An ultrasonic ranger looks out of the nose of a small indoor robot. A panel must hold it and close the opening round it.

Datum: floor under the front axle; x right, y rearward, z up, mm.
- The hull's nose is 1.5 thick and flat at y −49 out to x ±28, where corners of radius 11 begin. Its window is 54 wide and runs from z 25.5 to the open top edge at z 48.
- The ranger's board has its front face at y −44. Two cans, 16 across and 11 long, stand on it at x ±13.5, z 39. Its 2.2 × 6.5 mm screws come from behind, through the 1.6 mm board, at x −21, z 47.5 and x 21, z 30.5. It weighs 8 g.
- The tower's front wall passes ahead of the panel, inner face at y −51.8, with a window 65 wide up to z 50.5. No gap may show through it.
- Ten a year, used in dry rooms.

An 8 g ranger hardly loads the panel, so fit and appearance decide its shape. It is printed in PA12, 2 mm thick, and its front at y −51 leaves 0.8 mm behind the tower wall.

It measures 68 × 31 mm. That reaches 1.5 mm past each side of the tower's window and 2.5 mm above it, so its side and top edges don't show. Below the hull's window it overlaps the nose by 3.5 mm, which gives a land for glue, 56 mm long. Past its ends the nose rounds away and leaves a slit behind the panel's lower corners, up to 1 mm wide within the tower's window. The glue is run along the lower edge across that window to close it.

A shallow U-shaped rim on the back, 53.6 mm wide, enters the 54 mm window and centres the panel before gluing. The can holes are 16.3 mm, and the cans stand 4 mm proud of the face.

Two 5 mm bosses reach back to the board. Their pilot holes are 5.5 mm deep and stop 1.5 mm short of the front face, so the screws stay hidden.

The part in build123d (millimetres):

```python
"""Eye panel."""

from build123d import *

GAP = 0.3  # by which the holes are wider than the cans
HULL_NOSE = -49
HULL_TOP = 48
HULL_WALL = 1.5
NOSE_WINDOW_HALF, NOSE_SILL = 27, 25.5
EYE_D = 16
EYE_PITCH = 27
EYE_Z = 39
PANEL_HALF, PANEL_T, PANEL_BOTTOM, PANEL_TOP = 34, 2, 22, 53
RANGER_Y = -44
RANGER_HOLES = [(-21, 8.5), (21, -8.5)]
PILOT_2_2 = 1.7
BOSS_2_2 = 5
SIDES = {"left": -1, "right": 1}


def front(y):
    """A plane facing the viewer whose sketch coordinates are x and z."""
    return Plane.XZ.offset(-y)


def discs(plane, centres, d):
    with BuildSketch(plane) as sketch:
        with Locations(*centres):
            Circle(d / 2)
    return sketch.sketch


def patch(plane, u0, u1, v0, v1, r=0):
    with BuildSketch(plane) as sketch:
        with Locations(((u0 + u1) / 2, (v0 + v1) / 2)):
            RectangleRounded(abs(u1 - u0), abs(v1 - v0), r) if r else Rectangle(abs(u1 - u0), abs(v1 - v0))
    return sketch.sketch


EYES = [(side * EYE_PITCH / 2, EYE_Z) for side in SIDES.values()]
RANGER_SCREWS = [(x, EYE_Z + z) for x, z in RANGER_HOLES]

back, half = front(HULL_NOSE), NOSE_WINDOW_HALF - 0.2
with BuildPart() as panel:
    extrude(patch(back, -PANEL_HALF, PANEL_HALF, PANEL_BOTTOM, PANEL_TOP, 1), PANEL_T)
    extrude(patch(back, -half, half, NOSE_SILL, HULL_TOP), -HULL_WALL)  # spigot in the hull's window
    extrude(patch(back, 1.5 - half, half - 1.5, NOSE_SILL + 1.5, HULL_TOP), -HULL_WALL, mode=Mode.SUBTRACT)
    extrude(discs(front(RANGER_Y), RANGER_SCREWS, BOSS_2_2), RANGER_Y - HULL_NOSE)
    extrude(discs(front(RANGER_Y), RANGER_SCREWS, PILOT_2_2), 5.5, mode=Mode.SUBTRACT)
    extrude(discs(back, EYES, EYE_D + GAP), PANEL_T, mode=Mode.SUBTRACT)

result = panel.part
```
